A light tabletop carousel needs an outrigger on the left of its base to widen its stance. It fits against a vertical face 15 mm high, from which a key stands out 2.6 mm: a 4.0 mm round head with one 4.2 mm tight pad, on a 2.8 mm neck, centred 7.5 mm above the table and 2.2 mm out from the face. Taking the foot's front end as datum, the key lies from 15 to 45 mm back, with a stop lug at 45 mm; the foot slides on from the front by hand and must touch the table at least 27 mm out from the face, where it takes up to 8 N when a child leans on the model. Dry use, 20,000 a year.

The foot needs a stiff root around the key and a light reach to the table. The root is a bar 7.5 mm wide, 15 mm high and 45 mm long, with a 4.1 mm groove along its inner face. The key's pad grips there by 0.1 mm, and the rear end meets the lug.

From the bar's top a 1.8 mm skin sweeps out and down to the table 30 mm away. It is full width over the front 15 mm and tapers back to the bar behind, where no reach is needed. With 8 N at the edge, bending at the skin's root, averaged over its 45 mm, is 8 × 22.5 / 22 = 8 MPa, low for ABS.

ABS shrinks little, which helps a long curved skin to keep its shape, and injection moulding makes the curve without extra work. Three openings cored from both ends leave walls of about 1 mm round the groove, so the bar doesn't sink. Each core is only 22.5 mm long, and drafted.

The model, in FreeCAD:

```python
"""Left foot. The right foot's mirror image"""

import FreeCAD as App
import Part
from FreeCAD import Vector
from math import radians, sin, sqrt, tan

GRID = 15
HALF = GRID / 2
EDGE = 0.3  # radius on outer edges
DRAFT = 0.5  # on deep walls, but not on grooves and pegs, which grip
SLOPE = tan(radians(DRAFT))
WALL = 1.5
GROOVE_D = 4.1
GROOVE_SINK = 2.2  # face to the groove's centre
GROOVE_MOUTH = 3
FLAT_GROOVE_DEPTH = 2.9
LEAD_IN = 0.4
FOOT_L, FOOT_TOE_L, FOOT_REACH = 45, 15, 30
FOOT_SKIN = 1.8
FOOT_TOP = [(HALF, 12.9), (13.5, 11), (19, 9.8), (24.6, 8.8)]
FOOT_SHOULDER = (3.6, GRID)
FOOT_KNEE = (FOOT_REACH, 2.6)
FOOT_WINDOWS = [[(1.2, 10.8), (6.3, 10.8), (6.3, 12), (3.2, 13.8), (1.2, 13.8)], [(4, 5.4), (6.4, 5.4), (6.4, 9.6), (4, 9.6)]]
FOOT_HOLE_D, FOOT_HOLE_Z = 3.4, 2.7
X = Vector(1, 0, 0)
Y = Vector(0, 1, 0)


def across(at, along, out):
    """The plane across a groove or peg: it runs along the plane's normal, in a face that looks toward out."""
    return App.Placement(at, App.Rotation(out.cross(along), Vector(), along, "ZXY"))


def keyhole(plane, head, neck, depth):
    """Section of a groove or a peg: a round head on a neck, cut flat at that depth."""
    radius = head / 2
    side = neck / 2
    neck_end = sqrt(radius**2 - side**2) - GROOVE_SINK
    flat = sqrt(radius**2 - (depth - GROOVE_SINK)**2)
    right = Part.Arc(Vector(side, neck_end, 0), Vector(radius, -GROOVE_SINK, 0), Vector(flat, -depth, 0))
    left = Part.Arc(Vector(-flat, -depth, 0), Vector(-radius, -GROOVE_SINK, 0), Vector(-side, neck_end, 0))
    mouth = Part.makePolygon([Vector(-side, neck_end, 0), Vector(-side, 0, 0), Vector(side, 0, 0), Vector(side, neck_end, 0)])
    bottom = Part.LineSegment(Vector(flat, -depth, 0), Vector(-flat, -depth, 0))
    section = Part.Face(Part.Wire(mouth.Edges + [right.toShape(), bottom.toShape(), left.toShape()]))
    return section.transformed(plane.toMatrix())


def flat_groove(at, along, out):
    return keyhole(across(at, along, out), GROOVE_D, GROOVE_MOUTH, FLAT_GROOVE_DEPTH)


def spline(points):
    curve = Part.BSplineCurve()
    curve.interpolate(points)
    return curve.toShape()


def tangent_arc(edge, end):
    """An arc that carries on from the end of an edge in the XZ plane."""
    start = edge.valueAt(edge.LastParameter)
    normal = edge.tangentAt(edge.LastParameter).cross(Y)
    chord = end - start
    centre = start + normal * (chord.dot(chord) / (2 * chord.dot(normal)))
    radius = (start - centre).Length
    middle = centre + (start + chord * 0.5 - centre).normalize() * radius
    return Part.Arc(start, middle, end).toShape()


def foot_section():
    """A bar 7.5 wide and 15 high, and a skin that sweeps out from its top and down to the table."""
    under = [(x, z - FOOT_SKIN) for x, z in FOOT_TOP[:-1]] + [(FOOT_TOP[-1][0] - EDGE, FOOT_TOP[-1][1] - FOOT_SKIN)]
    heel = (FOOT_REACH - FOOT_SKIN, FOOT_KNEE[1])

    def points(*pairs):
        return [Vector(x, 0, z) for x, z in pairs]

    bar = Part.makePolygon(points(under[0], (HALF - 2 * GRID * SLOPE, 0), (0, 0), (0, GRID), FOOT_SHOULDER))
    top = spline(points(FOOT_SHOULDER, *FOOT_TOP))
    top_arc = tangent_arc(top, Vector(FOOT_KNEE[0], 0, FOOT_KNEE[1]))
    toe = Part.makePolygon(points(FOOT_KNEE, (FOOT_REACH, 0), (heel[0], 0), heel))
    below = spline(points(*under))
    below_arc = tangent_arc(below, Vector(heel[0], 0, heel[1]))
    return Part.Face(Part.Wire(bar.Edges + [top, top_arc] + toe.Edges + [below_arc, below]))


def window_outline(corners, y, radius):
    """A window's outline at y. Its corners keep the centres of the lead-in radius."""
    points = [Vector(x, y, z) for x, z in corners]
    arcs = []
    for i, corner in enumerate(points):
        before = (points[i - 1] - corner).normalize()
        after = (points[(i + 1) % len(points)] - corner).normalize()
        half_angle = before.getAngle(after) / 2
        centre = corner + (before + after).normalize() * (LEAD_IN / sin(half_angle))
        reach = LEAD_IN / tan(half_angle)
        through = (corner + before * reach, corner, corner + after * reach)
        arcs.append([centre + (point - centre).normalize() * radius for point in through])
    edges = []
    for arc, following in zip(arcs, arcs[1:] + arcs[:1]):
        edges.append(Part.Arc(*arc).toShape())
        edges.append(Part.LineSegment(arc[2], following[0]).toShape())
    return Part.Wire(edges)


def foot_windows():
    """Cores that narrow from both ends to the middle."""
    middle = FOOT_L / 2
    inset = middle * SLOPE
    windows = []
    for corners in FOOT_WINDOWS:
        outlines = [
            window_outline(corners, 0, LEAD_IN),
            window_outline(corners, middle, LEAD_IN - inset),
            window_outline(corners, FOOT_L, LEAD_IN),
        ]
        windows.append(Part.makeLoft(outlines, True, True))
    for y, along in ((0, Y), (FOOT_L, Y * -1)):
        at = Vector(HALF / 2, y, FOOT_HOLE_Z)
        windows.append(Part.makeCone(FOOT_HOLE_D / 2, FOOT_HOLE_D / 2 - inset, middle, at, along))
    return windows


def foot_plan():
    corners = [(0, 0), (FOOT_REACH + WALL, 0), (FOOT_REACH + WALL, FOOT_TOE_L), (FOOT_REACH, FOOT_TOE_L), (HALF, FOOT_L), (0, FOOT_L), (0, 0)]
    return Part.Face(Part.makePolygon([Vector(x, y, 0) for x, y in corners]))


def looks_up(face):
    u0, u1, v0, v1 = face.ParameterRange
    return face.normalAt((u0 + u1) / 2, (v0 + v1) / 2).z > EDGE


def make_right_foot():
    """Along +y from its square front: a groove for the key, and three windows cored from both ends."""
    part = foot_section().extrude(Y * FOOT_L)
    part = part.common(foot_plan().extrude(Vector(0, 0, GRID))).removeSplitter()
    skin = [face for face in part.Faces if looks_up(face) or face.CenterOfMass.x > FOOT_REACH - EDGE]
    edges = [edge for face in skin for edge in face.Edges if edge.BoundBox.XLength + edge.BoundBox.ZLength > EDGE]
    part = part.makeFillet(EDGE, edges)
    part = part.cut(flat_groove(Vector(0, 0, HALF), Y, X * -1).extrude(Y * FOOT_L))
    for window in foot_windows():
        part = part.cut(window)
    return part


foot = make_right_foot()

result = foot.mirror(Vector(0, 0, 0), X)
Part.show(result)
```
